- Sets the end play of a hydraulic rotary actuator. It lies between the shaft's end and the cap screwed onto it; a thicker one gives more play.
- Shaft: 120 mm across, with a 1 mm chamfer at its end. The cap's socket is 120.1 mm wide.
- Ten M16 screws pass through on an 88 mm circle and clamp with about 130 kN each.
- Wanted play: 0.1 to 0.3 mm. The parts' lengths add up differently in each unit, so the gap to fill lies anywhere from 0.5 to 2.5 mm.
- Sits dry behind a seal. 80 a year.

Holding every length in the stack closely enough for 0.2 mm of play would cost more than measuring each unit. So the shim takes up the scatter: it is cut from whichever sheet suits, in steps of 0.1 mm, half the permitted window. Steps of 0.2 mm would leave nothing for the sheet's own thickness tolerance, which is several hundredths, and about a tenth in the thickest; with 0.1 mm, and a micrometer on each sheet before it is cut, one nearly always suits. Two neighbours that are each off by more than 0.05 mm, one thin and one thick, lie over 0.2 mm apart; a stack that falls between them gets a shim from the thicker sheet, ground down to size. The middle size is 1.52 mm, and even the shortest stack still needs a shim.

Its 118 mm diameter matches the flat left inside the shaft's chamfer and drops into the socket with room to spare. Ten 17.5 mm holes clear the screws.

That leaves 8,530 mm² of steel. 1,300 kN of clamping presses it with 152 MPa, well below the yield of S355, so the play doesn't creep after assembly. Laser cutting suits a few pieces in many thicknesses.

The part in FreeCAD (millimetres):

```python
"""Cap shim."""

import math

import FreeCAD as App
import Part
from FreeCAD import Vector

CLEAR = {3: 3.4, 4: 4.5, 5: 5.5, 6: 6.6, 8: 9, 10: 11, 12: 13.5, 16: 17.5, 20: 22, 24: 25}


def polar(r, angle, centre=(0, 0)):
    return centre[0] + r * math.cos(math.radians(angle)), centre[1] + r * math.sin(math.radians(angle))


def ring(r, count, start=0):
    return [polar(r, start + 360 * k / count) for k in range(count)]


SHAFT_D = 120
CAP_SCREWS = ring(44, 10)
CAP_SHIM_T, CAP_SHIM_D = 1.52, SHAFT_D - 2  # between the shaft's end and the cap


def disc(d, z0, z1, centre=(0, 0)):
    return Part.makeCylinder(d / 2, z1 - z0, Vector(centre[0], centre[1], z0))


def holes(d, points=((0, 0),), z0=-1000, z1=1000):
    return [disc(d, z0, z1, point) for point in points]


def make_cap_shim():
    """Drawn for a unit of nominal lengths; it is cut from the sheet that leaves 0.1 to 0.3 of end play in the unit as measured."""
    piece = disc(CAP_SHIM_D, 0, CAP_SHIM_T)
    return piece.cut(holes(CLEAR[16], CAP_SCREWS))


result = make_cap_shim()
Part.show(result)
```
